Three fold-out legs carry a hand-held stabiliser on a table, and each needs a foot that grips, carries about 3.5 N and, folded, closes a third of the grip's round bottom. Take the leg hanging folded, with heights measured down from its pin and radii from the grip's axis, 12.6 mm inside the pin. The leg is a curved steel blade between radii 14.3 and 15.3 mm, 84 degrees wide, ending at 60.4 mm, with a 1.6 mm hole at 57.8 mm. The grip's rim ends at 55.9 mm with a radius of 17.4 mm; a fixed core with a flat at radius 6.7 mm ends at 61.9 mm. For use the three legs are first pulled 58 mm down out of the grip, together with their pins; each leg then swings out by 78 degrees, and the table lies 18.4 mm below the pin. A finger must be able to pull the folded legs out. 1.5 million a year.

Grip on a table asks for something soft, and a part pulled by a finger must not come off. TPU moulded straight over the blade does both: it flows through the 1.6 mm hole and locks there, and it covers the blade's end by 1.6 mm.

The foot is 6 mm high, from 56 to 62 mm below the pin, and its outside at radius 17.2 mm continues the grip's shape. Its inner face is a flat at 7 mm, 0.3 mm off the core. At its inner corners the flanks leave about 0.9 mm to the next feet, and more further out. Spread, the foot stands on the lower edge of that inner face, which is about 22 mm long and steadies the grip sideways.

A lip in the middle reaches out to radius 18.2 mm, beyond the rim, for the fingertip. On the blade's inner side a pocket 4 mm deep takes out the thick middle, so the foot doesn't sink there. Its two ends stay solid, up to about 4.6 mm thick beside walls of about 2 mm round the pocket; they cool last and can sink. The mould needs a gate at each end, so that both are packed until they set.

CAD program (CadQuery, mm):

```python
"""Foot. Moulded over the blade's end. Folded, the three feet close the grip's bottom round the fixed core.
The origin is at the leg's pin, z points up and x outward; the grip's axis stands at x = -12.6."""

import math
import cadquery as cq

LEG_PIN_R = 12.6
BLADE_R, BLADE_T, BLADE_ARC, BLADE_ROOT, BLADE_CORNER, BLADE_KEY = 15.3, 1, 84, 3.4, 1.5, 1.6
FOOT_S, FOOT_R, FOOT_CHORD, FOOT_HALF, FOOT_LIP = (56, 62), 17.2, 7, 13.4, 18.2


def taper(height, angle):
    return abs(height) * math.tan(math.radians(angle))


def polar(r, a):
    return r * math.cos(math.radians(a)), r * math.sin(math.radians(a))


def outline(corners):
    """A closed profile through (u, v) or (u, v, corner radius)."""
    sketch = cq.Sketch().polygon([c[:2] for c in corners + corners[:1]])
    for c in corners:
        if len(c) > 2:
            corner = cq.selectors.NearestToPointSelector((c[0], c[1], 0))
            sketch = sketch.reset().vertices(corner).fillet(c[2])
    return sketch.reset()


def turned(corners):
    """A body of revolution about z through (r, z)."""
    return cq.Workplane("XZ").placeSketch(outline(corners)).revolve(360, (0, 0, 0), (0, 1, 0))


def prism(corners, z0, z1):
    return cq.Workplane("XY", origin=(0, 0, z0)).placeSketch(outline(corners)).extrude(z1 - z0)


def sector(r0, r1, middle, angle, z0, z1, draft=0):
    """Part of a ring, narrowing from z0 to z1."""
    def level(z, t):
        half = angle / 2 - math.degrees(t / r0)
        inner, outer = ([polar(r, middle + k * half) for k in (-1, 0, 1)] for r in (r0 + t, r1 - t))
        return (
            cq.Workplane("XY", origin=(0, 0, z))
            .moveTo(*outer[0])
            .threePointArc(outer[1], outer[2])
            .lineTo(*inner[2])
            .threePointArc(inner[1], inner[0])
            .close()
            .val()
        )
    return cq.Workplane(obj=cq.Solid.makeLoft([level(z0, 0), level(z1, taper(z1 - z0, draft))], True))


BLADE_END = FOOT_S[1] - 1.6
KEY_S = FOOT_S[0] + 1.8


def make_leg():
    key = cq.Workplane("YZ", origin=(0, 0, -KEY_S)).circle(BLADE_KEY / 2).extrude(5)
    return (
        sector(BLADE_R - BLADE_T, BLADE_R, 0, BLADE_ARC, -BLADE_END, -BLADE_ROOT)
        .translate((-LEG_PIN_R, 0, 0))
        .edges()
        .filter(lambda e: abs(e.Length() - BLADE_T) < 0.01)
        .fillet(BLADE_CORNER)
        .cut(key)
    )


top, end = (-s for s in FOOT_S)
flank = taper(FOOT_CHORD, 60) - 0.6

lip = turned([(16, top), (FOOT_LIP, top), (FOOT_LIP, top - 1.2, 0.5), (16, top - 2.6)]).intersect(
    prism([(0, -11), (20, -4.6), (20, 4.6), (0, 11)], end, top)
)
foot = (
    turned([(0, top), (FOOT_R, top, 0.3), (FOOT_R - 0.2, top - 3, 3), (FOOT_R - 1.5, end, 0.9), (0, end)])
    .intersect(prism([(FOOT_CHORD, -flank, 1.5), (FOOT_CHORD + 2, -FOOT_HALF, 1), (20, -FOOT_HALF), (20, FOOT_HALF), (FOOT_CHORD + 2, FOOT_HALF, 1), (FOOT_CHORD, flank, 1.5)], end, top))
    .union(lip)
    .cut(sector(FOOT_CHORD + 2.6, BLADE_R - BLADE_T - 1.6, 0, 56, top, end + 2, 3))
)

result = foot.translate((-LEG_PIN_R, 0, 0)).cut(make_leg())
```
